A lifting carriage and its counterweight are each gripped to a roller chain by a toothed steel comb. This part closes the comb so that the chain can't climb out.

- Datum: the middle of the comb's open face, 45 mm wide and 72 mm along the chain.
- The chain lies in a 19 mm wide channel along the middle, its side plates 0.6 mm below the face.
- Four M6 screws with 6 mm high heads pass through the comb at ±16 across and ±25 along, into threads in the carriage or counterweight. Nothing else holds the comb there.
- On the carriage, the passing counterweight comes within 16 mm of the face.
- The teeth take the chain's 1,010 N pull. Allow 300 N outward on this part.
- Powder dust; the part may come off when the chain is changed.
- 120 a year.

A flat plate is enough, since the comb's teeth carry the pull and the chain can rise only 0.6 mm before it meets the cover. I laser cut it from 5 mm S235 and zinc plate it.

The passing counterweight limits the thickness. Plate and screw heads stand 5 + 6 = 11 mm proud, which leaves 5 mm.

Strength is ample. The screws are 32 mm apart across the channel, so 300 N in the middle gives 300 × 32 / 4 = 2,400 N mm. On a section 72 mm long and 5 mm thick that is 8 MPa.

The plate is as long as the comb, 72 mm, so it covers every tooth, and it is 50 mm wide. Its four 6.6 mm holes let the M6 screws clamp it and the comb together onto the carriage or counterweight. Taking it off frees the comb too, so carriage and counterweight must both be propped before the screws are undone. It is symmetrical, so it can't be fitted the wrong way round.

The model, in build123d:

```python
"""Chain keeper."""

from build123d import *

SIDES = (-1, 1)
CLEAR = {3: 3.4, 4: 4.5, 5: 5.5, 6: 6.6, 8: 9, 10: 11, 12: 13.5}


def grid(xs, ys, *z):
    return [(x, y, *z) for x in xs for y in ys]


def both(*values):
    return [side * v for v in values for side in SIDES]


FLAT = 5
COMB = (45, 72, 25)
COMB_HOLES = grid(both(16), both(25))
CUT = Mode.SUBTRACT


def circles(d, points, mode=CUT):
    with Locations(*points):
        Circle(d / 2, mode=mode)


with BuildPart() as keeper:
    with BuildSketch():
        RectangleRounded(COMB[0] + 5, COMB[1], 4)
        circles(CLEAR[6], COMB_HOLES)
    extrude(amount=FLAT)

result = keeper.part
```
